- Joins a drone's arm tube to its folding hinge. 80 a year.
- Datum: the hinge axis, a 5 mm shoulder screw; x outward along the arm, z up, mm.
- Bracket fork: 20.6 wide, between cheeks that reach 10 in front of the axis and are 30 wide over all. Its flat back wall, 8 behind the axis and reaching up to z 37, stops the arm when raised. The arm folds 95° down, where the wall's lower part, also 8 from the axis, stops its underside.
- Tube: carbon, 25 outside, 23 inside, axis at z 20, starting at x 14.
- Lock lever: pivots at x −3, z 42. Its hook closes on an arc of radius 24 about a point 3 below that pivot, and needs something to grip up to z 44. It must be lifted by the arm as this swings up.
- Leads of 5 and 2 mm pass from the bracket into the tube, and bend down when the arm folds.
- Load: 25 N of thrust at x 374, upward, varying in flight; 1.1 N m of arm weight the other way.

Thrust makes 25 × 0.374 = 9.4 N m about the hinge. A tall flat back takes it: the tongue is 20 mm wide and reaches up to z 34, so the wall carries roughly 9.4 / 0.023 = 0.4 kN, spread over both sides of the lead opening.

Collar, tongue, lug and inner lead passage are one awkward shape, which powder-printed PA12 gives in one piece. The hinge bore is then reamed to 5.05 mm. A print is only good to some 0.2 mm, so in a bore printed at that size the reamer might find nothing to cut. It is printed at 4.7 mm instead, which leaves at least 5.05 − 4.9 = 0.15 mm on the diameter to ream.

The tube is bonded 38 mm deep in a 25.2 mm bore with 2.9 mm of wall. A 3 mm cross pin at x 42 backs up the glue; its hole is drilled through root and tube together, so they match.

The lug is 14 mm wide, with the hook's arc on its outer face and a ramp on its inner side that lifts the lever. The leads leave over a lip of 8 mm radius, so folding does not bend them over an edge.

The model, in build123d:

```python
"""Arm root."""

import math
from build123d import *

PIVOT_BORE = 4.7  # as printed; it is then reamed to 5.05
TONGUE_W = 20
TONGUE_R = 8
TONGUE_TOP = 34
CABLE_WAY = 13
LIP_R = 8
LOCK_X = -3
LOCK_Z = 42
HOOK_R = 24
HOOK_DROP = 3
HOOK_TOP = 2
PIN_D = 3
TUBE_D = 25
TUBE_UP = 20
TUBE_START = 14
COLLAR_D, COLLAR_BORE, ROOT_START, ROOT_END, ROOT_PIN_X = 31, TUBE_D + 0.2, 11, 52, 42


def turned(x, y, angle):
    c, s = math.cos(math.radians(angle)), math.sin(math.radians(angle))
    return x * c - y * s, x * s + y * c


def polar(r, angle, centre=(0, 0)):
    x, y = turned(r, 0, angle)
    return centre[0] + x, centre[1] + y


def outline(*corners):
    """The face inside a taut band round circles (x, y, r), counter-clockwise; r = 0 is a corner, a negative r a hollow."""
    pairs = list(zip(corners, corners[1:] + corners[:1]))
    normals = [math.degrees(math.atan2(b[1] - a[1], b[0] - a[0]) - math.acos((a[2] - b[2]) / math.dist(a[:2], b[:2]))) for a, b in pairs]
    with BuildSketch() as sketch:
        with BuildLine():
            for k, (a, b) in enumerate(pairs):
                arrive, leave = normals[k - 1], normals[k]
                if a[2]:
                    sweep = (leave - arrive) % 360 if a[2] > 0 else -((arrive - leave) % 360)
                    ThreePointArc(*[polar(a[2], arrive + sweep * f, a) for f in (0, 0.5, 1)])
                Line(polar(a[2], leave, a), polar(b[2], leave, b))
        make_face()
    return sketch.sketch


with BuildPart() as root:
    with BuildSketch(Plane.YZ.offset(ROOT_START)):
        with Locations((0, TUBE_UP)):
            Circle(COLLAR_D / 2)
    extrude(amount=ROOT_END - ROOT_START)
    chamfer(root.edges().sort_by(Axis.X)[-1], 1.5)
    with BuildSketch(Plane.XZ):
        add(outline((0, 0, TONGUE_R), (13, 3 - TONGUE_R, 3), (38, 10, 0), (26, 30, 0), (12, TONGUE_TOP, 0), (-TONGUE_R, TONGUE_TOP, 0)))
    extrude(amount=TONGUE_W / 2, both=True)
    with BuildSketch(Plane.XZ):  # the lug, with a ramp that lifts the lever
        Polygon((8, TONGUE_TOP - 1), (24, TONGUE_TOP - 1), (24, LOCK_Z + HOOK_TOP), (17, LOCK_Z + HOOK_TOP), align=None)
        with Locations((LOCK_X, LOCK_Z - HOOK_DROP)):
            Circle(HOOK_R, mode=Mode.INTERSECT)
    extrude(amount=7, both=True)
    with Locations(Location((ROOT_END, 0, TUBE_UP), (0, 90, 0))):
        CounterSinkHole(COLLAR_BORE / 2, COLLAR_BORE / 2 + 0.5, ROOT_END - TUBE_START, 90)
    with BuildSketch(Plane.YZ.offset(TUBE_START)):
        with Locations((0, TUBE_UP)):
            RectangleRounded(CABLE_WAY, 18, 4)
    extrude(amount=-30, mode=Mode.SUBTRACT)
    with BuildSketch(Plane.XZ):  # a round lip, over which the leads lie when the arm is folded
        sill = TUBE_UP - 9
        add(outline((-TONGUE_R, sill - LIP_R, 0), (LIP_R - TONGUE_R, sill - LIP_R, 0), (TUBE_START, sill, 0), (TUBE_START, TUBE_UP, 0), (-TONGUE_R, TUBE_UP, 0)))
        add(outline((LIP_R - TONGUE_R, sill - LIP_R, LIP_R), (TUBE_START, sill - 2 * LIP_R, 0), (TUBE_START, sill, 0)), mode=Mode.SUBTRACT)
    extrude(amount=CABLE_WAY / 2, both=True, mode=Mode.SUBTRACT)
    with BuildSketch(Plane.XZ):
        Circle(PIVOT_BORE / 2)
        with Locations((ROOT_PIN_X, TUBE_UP)):
            Circle(PIN_D / 2)
    extrude(amount=COLLAR_D, both=True, mode=Mode.SUBTRACT)

result = root.part
```
